This cap joins the rotating parts of a small outrunner motor at up to 53,000 rpm unloaded. Heights are from the motor's mounting face. A shaft is pressed in from below: its collar is 2.012 ± 0.002 mm across, and its flange stops the cap at 6.9 mm. A steel ring, 15.2 mm outside and 13.8 mm inside, hangs with its top at 6.2 mm and carries twelve magnets, each 2.4 mm wide with its top at 6.0 mm. They need even spacing. The stator inside is 12 mm across; its coils reach up to 6.5 mm at a radius of 5.25 mm and need cooling air. The propeller sits at 10.7 mm on two M2 screws 5 mm apart, which reach 2 mm in. It pulls up with 1.4 N and takes 8 mN m. Yearly need: 48,000.

Only the press fit keeps the propeller on the shaft, and threads crowd that bore, so I choose 7075-T6 for its strength. The shaft's bore and the ring's seat are turned in one chucking, so that they run true to each other. Milling follows.

The bore is 2 mm to H6, which leaves the collar at least 0.004 mm tight. It runs on down through a small boss to the flange, for a longer grip.

A spigot 2 mm long centres the ring. Twelve pockets 2.5 mm wide cut it into fingers, and each magnet drops between two of them with 0.05 mm a side.

Inside, the cap is hollow up to 8.3 mm, which clears the coils by 1.8 mm. Four windows let air in and leave spokes 3.4 mm wide. Two spokes hold the propeller's threads, in a crown 2.4 mm thick, so the screws' tips end inside it.

The model, in build123d:

```python
"""Bell cap. The fingers of its spigot square the flux ring and space the magnets."""

import functools
from build123d import *

M2 = 2.0
STATOR_D = 12.0
BELL_D, RING_Z, RING_H = 15.2, 2.8, 3.4
RING_BORE = 13.8  # a wall of 0.7 carries the magnets' flux below the steel's knee
POLES = 12
MAGNET_W = 2.4
MAGNET_H = 3.0
MAGNET_Z = 3.0
MAGNET_PLAY = 0.05
GLUE = 0.02
CAP_Z, POCKET_Z = RING_Z + RING_H, MAGNET_Z + MAGNET_H
SPIGOT_Z, SPIGOT_LEAD = 4.2, 0.3  # the spigot's twelve fingers reach down between the magnets
CAP_BORE, CAP_CEILING, CAP_BOSS_D, CAP_BOSS_Z, BOSS_LEAD = 12.8, 8.3, 2.9, 6.9, 0.15
SILL_Z, RIM_Z, CROWN_Z, SEAT_Z, PROP_SEAT_D, RIM_CHAMFER = 7.9, 9.4, 10.0, 10.7, 8.4, 0.2
SPOKES, SPOKE_W, WINDOW_R = 4, 3.4, 3.5
COLLAR_D = 2.0
PROP_PITCH = 5.0
ON_BASE = (Align.CENTER, Align.CENTER, Align.MIN)


def rounded(corners):
    """A face through corners (x, y, radius)."""
    with BuildSketch() as sketch:
        with BuildLine():
            Polyline([c[:2] for c in corners], close=True)
        make_face()
        for x, y, radius in corners:
            if radius:
                fillet(sketch.vertices().sort_by_distance((x, y, 0))[0], radius)
    face = sketch.face()
    return face if face.normal_at().Z > 0 else -face


@functools.cache
def cap_window():
    edge, far = SPOKE_W / 2, BELL_D
    return rounded([(edge, edge, WINDOW_R), (far, edge, 0), (far, far, 0), (edge, far, 0)])


rim, spigot = BELL_D / 2, RING_BORE / 2 - GLUE
with BuildPart() as cap:
    with BuildSketch(Plane.XZ):
        with BuildLine():
            Polyline((0, SPIGOT_Z), (spigot - SPIGOT_LEAD, SPIGOT_Z), (spigot, SPIGOT_Z + SPIGOT_LEAD), (spigot, CAP_Z), (rim, CAP_Z),
                     (rim, RIM_Z - RIM_CHAMFER), (rim - RIM_CHAMFER, RIM_Z), (PROP_SEAT_D / 2, CROWN_Z), (PROP_SEAT_D / 2, SEAT_Z), (0, SEAT_Z), close=True)
        make_face()
    revolve(axis=Axis.Z)
    Cylinder(CAP_BORE / 2, CAP_BOSS_Z, align=ON_BASE, mode=Mode.SUBTRACT)
    with BuildSketch():
        Circle(CAP_BORE / 2)
        Circle(CAP_BOSS_D / 2, mode=Mode.SUBTRACT)
    extrude(amount=CAP_CEILING, mode=Mode.SUBTRACT)
    with BuildSketch():
        with PolarLocations(rim, POLES):
            Rectangle(BELL_D - STATOR_D, MAGNET_W + 2 * MAGNET_PLAY)
    extrude(amount=POCKET_Z, mode=Mode.SUBTRACT)
    with BuildSketch(Plane.XY.offset(SILL_Z)):
        with PolarLocations(0, SPOKES):
            add(cap_window())
    extrude(amount=SEAT_Z, mode=Mode.SUBTRACT)
    with Locations(-Plane.XY.offset(CAP_BOSS_Z)):
        CounterSinkHole(COLLAR_D / 2, COLLAR_D / 2 + BOSS_LEAD, counter_sink_angle=90)
    with Locations((0, 0, SEAT_Z)), GridLocations(PROP_PITCH, 0, 2, 1):
        Hole(M2 / 2)

result = cap.part
```
